A soft air hose joins a wearable trainer to its tabletop unit. Users unplug it to pack the set away, often with one good hand. Design the plug on the hose.

Measured outward from the mouth of the socket, on its axis:
- Socket: smooth bore, 8.4 mm where it is 4 mm deep, 7.2 mm deep in all, with a lead-in.
- The unit's wall stands between 3.0 and 5.2 mm. Its opening is 15 mm wide and 10 mm high, chamfered outside, with 2 mm corner radii. Behind the wall there is free space on both sides of the socket.
- Hose: rubber, 4 mm bore, 6 mm outside. A metal ferrule may be crimped over it.

Duty:
- Airtight from -65 to 130 kPa.
- Holds against a 50 N tug; lets go without tools when the user wants it to.
- 20,000 a year.

A tug should end in the unit's wall, not in the seal, so latch and seal are separate. Acetal is springy and slides well, and one moulding holds everything but the O-ring.

**Seal.** The spigot is 8.2 mm across and has a groove for a 5 x 2 mm O-ring. In the 8.4 mm bore the ring is squeezed by 14 %. At 9 mm across it passes the 10 mm high opening without touching.

**Latch.** Two arms, 5 mm wide and 1.6 mm thick, run forward from the rear of the grip. Their catches reach 8.2 mm from the axis and so hold 0.7 mm behind the wall: 50 N on 2 × 5 × 0.7 mm² is 7 MPa. The free length of 14 mm keeps the strain at 1.5 × 1.6 × 0.7 / 14.2² = 0.8 % on entry. On straight arms the pull would act 1.25 mm outside their middle and bend them inward: 25 × 1.25 × 14.2² / (2 × 2700 × 1.7) = 0.7 mm. That is the whole hold, so only friction would keep the latch shut at 50 N, and the plug would miss the tug. The arms therefore step out by 2 mm just outside the wall, at 6 mm, and run on so to their root. Their middle there, at 8.6 mm, lies outside the catches' edge and 0.75 mm outside the pull. Over these 10.2 mm, whose middle is 9.1 mm from the catches, the pull bends the arms outward: 25 × 0.75 × 10.2 × 9.1 / (2700 × 1.7) = 0.4 mm. The piece in the wall, the step and the root give back some 0.1 mm, so a tug presses the arms against the sides of the opening. The hold must still be tested.

**Hose end.** A 4.6 mm stem with two 5 mm barbs takes the hose. Rubber of 70 Shore A, stretched over it, grips with some 0.27 MPa; on 80 mm² and at a friction of 0.5 that holds only 11 N, so the 50 N tug needs the crimped ferrule. The mould parts along the axis and through the arms, with a core pin from each end. The model below lacks the ferrule.

The part in CadQuery (millimetres):

```python
"""Hose plug. Along +x from the socket's mouth: spigot with its O-ring groove, shoulder, barb, and two arms that latch behind the shell's wall."""

import math
import cadquery as cq

DRAFT = 1
RIB_DRAFT = 0.5
ROOT_R = 0.7
AIR_D = 2.3
BARB_D = 5
BARB_TIP = 4
STEM_D = 4.6
BARB_L = 6
BARB_PITCH, BARB_BACK = 2, 0.3
UNIT = 115
WALL = 2.2
FLOOR_Z = 4
DECK_Z = 48
MID_Z = (FLOOR_Z + DECK_Z) / 2
PORT_Z = 12.5
SOLENOID_HEAD = (13, 6, 13)
RISER_R = 9  # bend of the tubes from the solenoid valves to the air socket
SOCKET_MOUTH = 52.2
SOCKET_BORE = 8.4
SOCKET_DEPTH = 7.2
PLUG_PLAY, SEAL, GRIP_D, GRIP_L = 0.2, (5, 2), 9, 20  # the O-ring is greased, and squeezed by 14 %
ARM_W, ARM_T, ARM_Y, ARM_ROOT, CATCH = 5, 1.6, 7.4, 3, 0.8  # the plug's two latch arms; pinched, they let go
ARM_STEP, STEP_GAP = 2, 0.8  # so far outside the wall the arms step out, and a tug presses their catches outward


def barb(length=BARB_L):
    """A stem along +x with two barbs, for tube of 4 mm bore."""
    teeth = [corner for k in (1, 2) for corner in ((length - k * BARB_PITCH, BARB_D / 2), (length - k * BARB_PITCH - BARB_BACK, STEM_D / 2))]
    return (
        cq.Workplane("XY")
        .polyline([(0, 0), (length, 0), (length, BARB_TIP / 2), *teeth, (0, STEM_D / 2)])
        .close()
        .revolve(360, (0, 0, 0), (1, 0, 0))
    )


def bore(x, way, d, depth):
    """A cored hole that enters at x, along +x or -x, with draft."""
    return cq.Workplane(
        obj=cq.Solid.makeCone(d / 2, d / 2 - depth * math.tan(math.radians(RIB_DRAFT)), depth, cq.Vector(x, 0, 0), cq.Vector(way, 0, 0))
    )


RISER_L = BARB_L + RISER_R
SOCKET_Z = PORT_Z + SOLENOID_HEAD[2] / 2 + RISER_L
WALL_X = UNIT / 2 - WALL - (SOCKET_Z - MID_Z) * math.tan(math.radians(DRAFT)) - SOCKET_MOUTH  # from the socket's mouth to the shell
NOSE_X, SEAL_X, PINCH_X = 2 * PLUG_PLAY - SOCKET_DEPTH, -3.8, WALL_X + WALL + 4.5

r, groove = (SOCKET_BORE - PLUG_PLAY) / 2, SEAL[1] * 0.7
catch, root, inner = WALL_X - PLUG_PLAY, GRIP_L - ARM_ROOT, ARM_Y - ARM_T
step, outer = WALL_X + WALL + STEP_GAP, ARM_Y + ARM_STEP

spigot = (
    cq.Workplane("XY")
    .polyline([
        (NOSE_X, 0), (NOSE_X, r - 0.5), (NOSE_X + 0.8, r), (SEAL_X - groove, r), (SEAL_X - groove, SEAL[0] / 2),
        (SEAL_X + groove, SEAL[0] / 2), (SEAL_X + groove, r), (-0.5, r), (0, GRIP_D / 2), (GRIP_L, GRIP_D / 2), (GRIP_L, 0),
    ])
    .close()
    .revolve(360, (0, 0, 0), (1, 0, 0))
)

arm = [
    (GRIP_L, outer), (step, outer), (step, ARM_Y), (catch, ARM_Y), (catch, ARM_Y + CATCH), (catch - 0.4, ARM_Y + CATCH), (0.4, ARM_Y - 0.5),
    (0.4, inner), (step + ARM_T, inner), (step + ARM_T, outer - ARM_T), (root, outer - ARM_T),
]
outline = (
    cq.Sketch()
    .polygon([*arm, *[(x, -y) for x, y in reversed(arm)], arm[0]])
    .vertices(cq.selectors.BoxSelector((WALL_X + WALL, -outer - 1, -1), (GRIP_L + 1, outer + 1, 1)))
    .fillet(ROOT_R)
    .reset()
)
arms = cq.Workplane("XY").placeSketch(outline).extrude(ARM_W / 2, both=True, taper=DRAFT)

pinch = (
    cq.Workplane("XY", origin=(PINCH_X, 0, 0))
    .rarray(3 * CATCH, 2 * outer, 3, 2)
    .circle(CATCH)
    .extrude((ARM_W - 1) / 2, both=True)
)

result = (
    spigot
    .union(arms)
    .union(pinch)
    .union(barb().translate((GRIP_L, 0, 0)))
    .cut(bore(NOSE_X, 1, AIR_D + 0.8, GRIP_L / 2 - NOSE_X))
    .cut(bore(GRIP_L + BARB_L, -1, AIR_D, GRIP_L / 2 + BARB_L))
)
```
